- We need a front cover for an upright linear guide in a gluing machine; it keeps drips and fingers off rails and belt.
- Heights count forward from the rails' seats, widths from the guide's middle.
- It rests on two end caps at height 25. Each has two M3 threads, 14 mm either side of the middle; the threads of one cap are 267.4 mm from those of the other. The caps are 6.35 mm thick.
- A carriage runs behind it, its web reaching height 24. The carriage's arms pass outside, from 41 mm off the middle, and carry a plate at height 35.
- The guide's side walls end at height 15, from 41 to 49 mm off the middle. The carriage's web, 8 mm thick, passes between them and the cover.
- Near each end, 24 mm to one side of the middle, an end stop 15 mm wide reaches height 24.5. It holds a round rubber buffer, 15 mm in diameter, with its axis at height 19.5.
- A finger may press with 20 N at mid-length; it must not touch the carriage.
- 300 a year. It is seen from the front.

The cover has to fit a slot 11 mm high between the carriage's web and the plate, and still be stiff over 267 mm. I extrude it in 6063-T6: a 3 mm crowned strip on two ribs, 7 mm high in all, from height 25 to 32. That leaves 1 mm behind and 3 mm in front of it for the carriage and its plate. One rib passes the end stops by 0.5 mm; the buffers reach height 27, into the hollow beside that rib, and clear it by 0.8 mm.

Skin and ribs give about 780 mm⁴, so 20 N at mid-length bends it 20 x 267³ / (48 x 69,000 x 780) = 0.15 mm, well inside the 1 mm gap.

The ribs are 8 mm wide and lie on the screw lines, so the 3.4 mm holes pass through solid metal and the screws clamp straight onto the caps. At 76 mm wide, the cover clears the arms by 3 mm a side. It is 274.7 mm long and stands 0.5 mm past each cap. After sawing and drilling it is anodised blue.

The cover keeps fingers off from the front only. Along each side a slot 10 mm high stays open between the guide's wall and the cover's edge, and a finger gets through it to the rails and the belt, where the carriage can crush it against a buffer. The web needs 8 mm of that height, so no change to the cover's edge can close the slot. So I ask the machine's designer for a guard round the moving axes, with no gap wider than 6 mm and its walls at least 30 mm clear of everything that moves. It is needed behind the base too, where the table's rotary fixture runs out by 180 mm. The guard's door has a switch with two contacts, each in series with one of the stop button's, so that opening it cuts the drives and sets this guide's brake; the stop button itself stays within reach outside. Until the guard is fitted, the machine must not be used.

The model, in build123d:

```python
"""Z cover, drawn lying down: x runs up the guide, y across it from its middle, and z forward from the rails' seats."""

import math
from build123d import *

CLEAR = {3: 3.4, 4: 4.5, 5: 5.5, 6: 6.6}
SINK = {3: (6.5, 3.5), 4: (8, 4.4)}  # counterbore: diameter, depth
BASE_W = 460
BASE_L = 492
PULLEY_TEETH, Z_PULLEY_TEETH = 24, 18
COVER_W, COVER_BACK, COVER_TOP, COVER_CROWN, COVER_SCREW_Y = 76, 25, 32, 57, 14
COVER_GROOVE_PITCH = 4.6
LONG_RAIL, SHORT_RAIL, LONG_IDLER, LONG_MOTOR = 420, 220, -190.5, 199.5
Y_MID = 256
Y_POSE = -150
AXES = {"x": dict(rail=LONG_RAIL, idler=LONG_IDLER, motor=LONG_MOTOR, ends=(-BASE_W / 2, BASE_W / 2), home=-1, pose=0, travel=300, teeth=PULLEY_TEETH),
        "y": dict(rail=LONG_RAIL, idler=LONG_IDLER, motor=LONG_MOTOR, ends=(-Y_MID, BASE_L - Y_MID), home=-1, pose=Y_POSE, travel=300, teeth=PULLEY_TEETH),
        "z": dict(rail=SHORT_RAIL, idler=-88.5, motor=100.5, ends=(-130, 131), home=1, pose=0, travel=100, teeth=Z_PULLEY_TEETH)}
Z_CAP_T = 6.35


def pair(v, middle=0):
    return (middle - v, middle + v)


def grid(xs, ys, zs=0):
    """Every point that the given values make."""
    xs, ys, zs = (v if isinstance(v, (tuple, list)) else (v,) for v in (xs, ys, zs))
    return [(x, y, z) for x in xs for y in ys for z in zs]


def flipped(points):
    return [(-p[0], *p[1:]) for p in points[::-1]]


def rounded_face(points):
    """A face through corners (x, y) or (x, y, radius)."""
    corners = []
    for k, p in enumerate(points):
        here, radius = Vector(p[0], p[1]), p[2] if len(p) > 2 else 0
        a, b = ((Vector(q[0], q[1]) - here).normalized() for q in (points[k - 1], points[(k + 1) % len(points)]))
        half = math.radians(a.get_angle(b)) / 2
        corners.append((here + a * (radius / math.tan(half)), radius and here + (a + b).normalized() * (radius / math.sin(half) - radius), here + b * (radius / math.tan(half))))
    edges = []
    for (start, middle, end), (following, _, _) in zip(corners, corners[1:] + corners[:1]):
        if isinstance(middle, Vector):
            edges.append(Edge.make_three_point_arc(start, middle, end))
        if (following - end).length > 1e-6:
            edges.append(Edge.make_line(end, following))
    face = Face(Wire(edges))
    return face if face.normal_at().Z > 0 else -face


class Turned(BasePartObject):
    """A body of revolution about z through (diameter, z) points."""

    def __init__(self, points, mode=Mode.ADD):
        super().__init__(Solid.revolve(Plane.XZ * rounded_face([(p[0] / 2, *p[1:]) for p in points]), 360, Axis.Z), mode=mode)


class Drilled(Turned):
    """A hole down from the face, in steps of (diameter, depth); a blind one ends in the drill's point."""

    def __init__(self, *steps, point=False):
        line, top = [(0, 0)], 0
        for d, depth in steps:
            line += [(d, -top), (d, -depth)]
            top = depth
        super().__init__(line + [(0, -top - point * steps[-1][0] / 2 * math.tan(math.radians(20)))], mode=Mode.SUBTRACT)


class Clearance(Drilled):
    """A screw's clearance hole, with or without a counterbore."""

    def __init__(self, m, depth, sunk=False):
        super().__init__(*([SINK[m]] if sunk else []), (CLEAR[m], depth))


class Section(BaseSketchObject):
    """An extruded profile's section: its outline and its hollows."""

    def __init__(self, outline, hollows=()):
        super().__init__(Face(rounded_face(outline).outer_wire(), [rounded_face(h).outer_wire() for h in hollows]))


def cover_section(grooves=0):
    """A crowned strip on two ribs, which the screws pass."""
    edge, crown, under = COVER_W / 2, COVER_CROWN / 2, COVER_TOP - 3
    ribs = [(COVER_SCREW_Y - 4, under, 1), (COVER_SCREW_Y - 4, COVER_BACK, 0.5), (COVER_SCREW_Y + 4, COVER_BACK, 0.5), (COVER_SCREW_Y + 4, under, 1)]
    half = [*ribs, (crown - 0.5, under, 1), (edge - 3, COVER_BACK + 1.5, 0.5), (edge - 3, COVER_BACK, 0.4), (edge, COVER_BACK, 0.5), (edge, COVER_BACK + 3, 0.5), (crown, COVER_TOP, 1)]
    middles = [COVER_GROOVE_PITCH * (grooves // 2 - k) for k in range(grooves)]
    return half + [p for y in middles for p in ((y + 0.9, COVER_TOP), (y, COVER_TOP - 0.9), (y - 0.9, COVER_TOP))] + flipped(half), []


Z_CAP_X = (AXES["z"]["ends"][0] - Z_CAP_T / 2, AXES["z"]["ends"][1] + Z_CAP_T / 2)

with BuildPart() as cover:
    with BuildSketch(Plane.YZ.offset(Z_CAP_X[0] - Z_CAP_T / 2 - 0.5)):
        Section(*cover_section())
    extrude(amount=Z_CAP_X[1] - Z_CAP_X[0] + Z_CAP_T + 1)
    with Locations(*grid(Z_CAP_X, pair(COVER_SCREW_Y), COVER_TOP)):
        Clearance(3, COVER_TOP - COVER_BACK)

result = cover.part
```
